Where a milling machine's bridge beam rests on a column, this part forms the column's top seat. From the column plate's inner face, the 18 mm plate and two 10 mm gussets, centred 40 mm either side of the middle, support it out to 145 mm; the beam's foot has six M8 threads at 39, 85 and 131 mm out, 62 mm to each side, a 6 mm pin at 131 mm on the middle line, and a 50 mm cable bush at 77 mm. A sheet cover leaves 153 mm outward and 79 mm to each side. The load is about 1.5 kN of weight and 500 N of cutting force, and the beam must sit true; 60 a year.

The beam can only be as square as this face, so the crown is welded to the column first and then milled and ground. I start from 12 mm S235 plate, laser-cut, and take off 2 mm; 10 mm remains, carried on edge by the column plate and both gussets.

It measures 151 x 154 mm, which keeps it inside the cover. The six 9 mm holes let M8 screws come up from below. At 62 mm to each side, their 13 mm heads stand about 10 mm clear of the gussets, so a key gets in.

The cable opening is 56 mm, wider than the 50 mm bush, so cables rub on the bush and never on a steel edge. The clearance holes allow the bridge to be squared first. Then the 6 mm pin hole is reamed through both plates, and with the same pin on the beam's other column the position can be found again after dismantling.

CAD program (build123d, mm):

```python
"""Column crown.

x = 0 is the middle of the cable opening, 77 mm outward from the column plate's inner face; z = 0 is the underside.
CROWN_X, CROWN_BOLTS, CROWN_DOWEL and DUCT_X count x from the machine's middle, where that face lies at 573.
"""

from functools import cache
from build123d import *

DOWN = (0, 0, -1)
BOTH = (-1, 1)
CLEAR = {3: 3.4, 4: 4.5, 5: 5.5, 6: 6.6, 8: 9, 10: 11}
COLUMN_STOCK = 2
CROWN_X, CROWN_HALF, CROWN_T = (571, 722), 77, 12 - COLUMN_STOCK
CROWN_BOLTS = [(x, s * 62) for x in (612, 658, 704) for s in BOTH]
CROWN_DOWEL, DUCT_X, DUCT_D = 704, 650, 50


def spot(origin, way, x_dir=None):
    """A place whose z axis points along way."""
    return Location(Plane(origin, x_dir=x_dir, z_dir=way))


def facing(way, points):
    return [spot(p, way) for p in points]


def drill(holes, d, depth=None):
    with Locations(*holes):
        Hole(d / 2, depth)


CROWN_HOLES = facing(DOWN, [(x - DUCT_X, y, 0) for x, y in CROWN_BOLTS])


def bridge_pad(ends, half, t):
    """One of the two plates that meet between a column and the beam."""
    with BuildPart() as pad:
        with BuildSketch():
            with Locations((sum(ends) / 2 - DUCT_X, 0)):
                RectangleRounded(ends[1] - ends[0], 2 * half, 3)
            Circle(DUCT_D / 2 + 3, mode=Mode.SUBTRACT)  # the cables bear on the beam's bush only
        extrude(amount=t)
        drill([(CROWN_DOWEL - DUCT_X, 0, 0)], 6)  # H7
    return pad.part


@cache
def make_column_crown():
    with BuildPart() as crown:
        add(bridge_pad(CROWN_X, CROWN_HALF, CROWN_T))
        drill(CROWN_HOLES, CLEAR[8])
    return crown.part


result = make_column_crown()
```
